- 2 a year, for a powered ankle brace: it carries the drive's torque from a sprocket to a plate under the foot, and lets that torque be measured.
- Datum: ankle axis, x forward, z up; depth 0 at the face towards the sprocket.
- Axle: 8.02 mm spigot pressed in on the axis. Its M4 nut, on a 12 mm washer, seats at depth 6.2.
- Sprocket: two M5 screws at x = ±22, z = -4.5, each with a 7 mm spigot 2 mm long.
- Foot plate: three M5 screws at x = -15.5, 0, 15.5, z = -35, against a face at depth 10.
- Stop posts, 8 mm, with M4 screws from the foot's side: 30 mm from the axis, at 66.5°, 53° or 39.5° either side of straight down.
- Sensor cover: two M3 screws at x = ±12.5, z = 0.
- Strain gauges, 8 x 7 mm, want 0.15 to 0.2% at 30 N m.
- Load: 12.5 N m repeated, 30 N m once.

Everything between sprocket and foot has to pass one section that bends predictably. That section is a straight neck 12 mm wide and 10 mm thick. Its modulus is 10 x 12² / 6 = 240 mm³, so 30 N m gives 125 MPa and about 0.17% strain. The gauges go on its two sides, in slots 8 mm wide.

The piece is milled from 7075-T6, whose yield of 503 MPa keeps the neck elastic. Above the neck, a hub with two wings takes the axle, the sprocket screws and six post holes. The 7 mm counterbores are 2.3 mm deep, so the spigots never bottom. The wings are thinned to 5 mm from the foot's side, to make room for the post screws' heads.

Below, a rounded bar 9.4 mm high takes the three foot screws. Its ends are 6 mm thick, which leaves more thread than the screws' diameter. A 13 mm pocket, 3.8 mm deep, seats the axle's washer and nut.

The part in CadQuery (millimetres):

```python
"""Torque link.

Depth 0 lies at y = 12.5, and depth grows with y. Outward is -y, towards the sprocket.
"""

import math

import cadquery as cq

TUBE = 20
POST_HOLE = 4.2
POST_R, POST_ANGLE = 30, 66.5  # the outermost hole of each wing, from straight down
POST_STEP, POST_SETTINGS = 13.5, 3  # toes up 47, 33.5 or 20 degrees; toes down 49, 35.5 or 22
BUSH_WALL = 1
PIVOT_WASHER_T = 1.4
PIVOT_SEAT_D = 8
END_PLAY = 0.1
JOURNAL_Y = TUBE / 2 + BUSH_WALL + END_PLAY
DRIVE_X, DRIVE_Z = 22, -4.5  # the two screws
SPIGOT_D = 7
SPIGOT_L = 2
LINK_Y = JOURNAL_Y + PIVOT_WASHER_T
LINK_T = 10
LINK_BACK = LINK_Y + LINK_T
LINK_TOP, LINK_TOP_W = 10, 27
WING_R, WING_END, WING_END_R = 6, (21, -20.2), 7
WING_FLARE, WING_FLARE_L = 20, 12  # round the outermost stop hole
WING_T, WING_STEP = 5, 4.8  # thinned from the foot's side, so far below the sprocket screws, for the stop screws' heads
NECK_W, NECK_TOP = 12, -11.5  # the gauged section
FOOT_SCREW_PITCH, FOOT_SCREW_Z, FOOT_BOSS_R = 15.5, -35, 4.7
EAR_X, EAR_T = 9, 6  # the bar's two ends
NUT_POCKET_D, NUT_POCKET_Y = 13, 18.7  # the nut stands wholly on the screw's thread
LID_SCREW_X = 12.5


def polar(r, angle, center=(0, 0)):
    a = math.radians(angle)
    return (center[0] + r * math.cos(a), center[1] + r * math.sin(a))


def side(y):
    """The side view at y: its sketches read x and z, and a positive extrusion runs outward."""
    return cq.Workplane("XZ", origin=(0, y, 0))


def fillet_corners(body, points, radius):
    """Round the outline's corners at the given x and z."""
    edges = [
        body.edges(cq.selectors.NearestToPointSelector((x, LINK_Y + LINK_T / 2, z))).val()
        for x, z in points
    ]
    return body.newObject(edges).fillet(radius)


DRIVE_SCREWS = [(s * DRIVE_X, DRIVE_Z) for s in (1, -1)]
FOOT_SCREWS = [(k * FOOT_SCREW_PITCH, FOOT_SCREW_Z) for k in (-1, 0, 1)]
LID_SCREWS = [(s * LID_SCREW_X, 0) for s in (1, -1)]
POST_HOLES = [polar(POST_R, s * (POST_ANGLE - k * POST_STEP) - 90) for k in range(POST_SETTINGS) for s in (1, -1)]
SPIGOT_SEAT = SPIGOT_L + 0.3


def link_half():
    """Right half of the hub with its wing, the gauged neck, and the bar that takes the footplate."""
    inner = WING_END[0] - WING_END_R
    outer = polar(WING_END_R, -WING_FLARE, WING_END)
    flare = polar(WING_FLARE_L, 90 - WING_FLARE, outer)
    shoulder, bar_top = (DRIVE_X + WING_R, DRIVE_Z + WING_R), FOOT_SCREW_Z + FOOT_BOSS_R
    top = (LINK_TOP_W / 2 + 2, LINK_TOP)
    slot_r = (inner - NECK_W / 2) / 2
    half = (
        side(LINK_BACK)
        .moveTo(0, LINK_TOP)
        .lineTo(*top)
        .lineTo(*shoulder)
        .lineTo(*flare)
        .lineTo(*outer)
        .threePointArc(polar(WING_END_R, -(180 + WING_FLARE) / 2, WING_END), (inner, WING_END[1]))
        .lineTo(inner, NECK_TOP - slot_r)
        .threePointArc((inner - slot_r, NECK_TOP), (NECK_W / 2, NECK_TOP - slot_r))
        .lineTo(NECK_W / 2, bar_top)
        .lineTo(FOOT_SCREW_PITCH, bar_top)
        .threePointArc(
            (FOOT_SCREW_PITCH + FOOT_BOSS_R, FOOT_SCREW_Z),
            (FOOT_SCREW_PITCH, FOOT_SCREW_Z - FOOT_BOSS_R),
        )
        .lineTo(0, FOOT_SCREW_Z - FOOT_BOSS_R)
        .close()
        .extrude(LINK_T)
    )
    half = fillet_corners(half, [flare, shoulder, top], WING_R)
    return fillet_corners(half, [(NECK_W / 2, bar_top)], 3)


def link_step():
    return (
        side(LINK_BACK - EAR_T)
        .center(EAR_X + FOOT_SCREW_PITCH / 2, FOOT_SCREW_Z)
        .rect(FOOT_SCREW_PITCH, 2 * FOOT_BOSS_R + 1)
        .extrude(LINK_T)
    )


def wing_step():
    above_bar = (
        side(LINK_BACK)
        .rect(4 * DRIVE_X, 2 * (WING_END_R + 1 - WING_END[1]))
        .extrude(LINK_T - WING_T)
    )
    return (
        side(LINK_BACK)
        .transformed(offset=(DRIVE_X, DRIVE_Z, 0), rotate=(0, 0, WING_FLARE))
        .center(-WING_STEP / 2, -WING_STEP - 3 * WING_END_R / 2)
        .rect(4 * WING_END_R, 3 * WING_END_R)
        .extrude(LINK_T - WING_T)
        .intersect(above_bar)
    )


nut_pocket = side(LINK_BACK).circle(NUT_POCKET_D / 2).extrude(LINK_BACK - NUT_POCKET_Y)

link = (
    link_half()
    .cut(link_step())
    .cut(wing_step())
    .mirror("YZ", union=True)
    .cut(nut_pocket)
    .copyWorkplane(side(LINK_Y))
    .pushPoints([(0, 0)])
    .hole(PIVOT_SEAT_D)
    .pushPoints(DRIVE_SCREWS)
    .cboreHole(5, SPIGOT_D, SPIGOT_SEAT)  # M5
    .pushPoints(FOOT_SCREWS)
    .hole(5)  # M5
    .pushPoints(LID_SCREWS)
    .hole(3)  # M3
    .pushPoints(POST_HOLES)
    .hole(POST_HOLE)
)

result = link
```
